The camera looks out through a round glass window, 28.1 mm across and 3 mm thick. The glass lies on an O-ring in a ledge round a 22 mm opening. Its front is 2 mm below the housing's front face, and the port in front of it is threaded M29 x 0.5, 2.8 mm deep.

Design what keeps the glass in place. It must press the O-ring evenly, must not stand out from the face, and must not narrow the view. The housing is of anodised aluminium, goes down to 60 m in sea water and is cleaned with a rag. The glass has to be replaceable. 40 a year.

Water pressure pushes the glass onto its ledge, so the part only has to squeeze the O-ring and hold the glass in air. A thin threaded ring does that.

It is 2 mm thick and so ends flush with the face. The outside is M29 x 0.5 over its full length, with a small lead-in chamfer. The bore is 25 mm: 1.5 mm back from the 22 mm opening all round, yet it still covers a 1.5 mm wide rim of the glass. A 0.5 mm chamfer opens the bore at the front.

There are no spanner slots, which would hold dirt and cut into a ring only 2 mm wide. A rubber cup pressed on the front turns it until the glass sits down.

316 stainless resists sea water. But it forms a galvanic pair with the housing: where the anodising in the port's thread is worn, salt water eats the aluminium and the ring can seize, too tight for a rubber cup. So the thread gets a thin coat of insulating anti-seize paste for stainless in aluminium, renewed whenever the glass is changed. The ring is faced, threaded, bored and parted off in one chucking, so thread and pressing face are true to each other.

The model, in CadQuery:

```python
"""Lens bezel. Z = 0 is the face that presses on the glass, 2 mm behind the housing's front face; +Z points out to the front."""

import cadquery as cq

LEAD = 0.3
LENS_PORT = 29
LENS_CLEAR = 25
BEZEL_T = 2


def bezel(port, clear):  # screwed down with a rubber cup until the glass sits on its ledge
    return (
        cq.Workplane("XY")
        .circle(port / 2)
        .circle(clear / 2)
        .extrude(BEZEL_T)
        .faces("<Z")
        .edges(cq.selectors.RadiusNthSelector(-1))
        .chamfer(LEAD)
        .faces(">Z")
        .edges(cq.selectors.RadiusNthSelector(0))
        .chamfer(0.5)
    )


result = bezel(LENS_PORT, LENS_CLEAR)
```
